- 100,000 a year are needed, two for each remote-controlled indoor toy of 1.5 kg.
- Job: give a driven wheel its grip on hard floors and short carpet.
- Hub (datum: its axis and mid-width): 43 mm across, 14 wide, with a low V-shaped rib at mid-width that rises 0.35 and is 2.4 wide. The hub has no flanges.
- The axis runs 25 mm above the floor.
- The wheel passes through a slot 44 long and 16.5 wide in a floor plate whose top is 16 below the axis.
- Load: 4.5 N standing, 7.4 N in a hard stop; torque up to 0.12 N m, both ways; speed 245 rpm.
- The tyre must neither turn on the hub nor walk off it.

With no flanges on the hub, the tyre has to hold by its own stretch. I mould it in TPE, which grips the floor and needs no curing. The bore is 42 mm on a 43 mm hub, a stretch of 2.4 %. With a modulus of about 5 MPa that presses 5 × 0.024 × 3.55/21.5 = 0.0198 MPa on 1,890 mm², or 37 N. At a friction of 0.5 this holds 0.40 N m against the 0.12 N m asked.

A shallow groove in the middle of the bore takes the hub's rib and keeps the tyre from walking sideways. It is only 0.35 mm deep, so the soft ring strips off the core without a slide.

The outside is moulded 49.1 mm across, though the axle height asks 50 of the fitted tyre. TPE keeps its volume when stretched, so a tyre moulded at 50 would grow on the hub to 2 × √(25² + 21.5² − 21²) = 50.8 mm and lift the axis 0.4 mm too high. From 49.1 it grows to 2 × √(24.55² + 21.5² − 21²) = 50.0 mm. The width of 14 mm leaves over 1 mm to each side of the slot. The outer edges are rounded 2 mm. The tread falls 0.1 mm from the middle to each side, as draft for a parting line at mid-width.

CAD program (CadQuery, mm):

```python
"""Tyre. Stretched over the hub's rib."""

import cadquery as cq

TYRE_R = 24.55  # as moulded; stretched over the hub it grows to 25
WHEEL_W = 14
HUB_R = 21.5
HUB_RIB = 0.35
TYRE_STRETCH = 0.5


def turned(*profile):
    """A profile of (radius, z) revolved about z."""
    return cq.Workplane("XZ").polyline(profile).close().revolve(360, (0, 0, 0), (0, 1, 0))


half, bore = WHEEL_W / 2, HUB_R - TYRE_STRETCH
result = (
    turned((bore + HUB_RIB, 0), (TYRE_R, 0), (TYRE_R - 0.1, half), (bore, half), (bore, 1.2))
    .faces(">Z")
    .edges(cq.selectors.RadiusNthSelector(-1))
    .fillet(2)
    .mirror("XY", union=True)
)
```
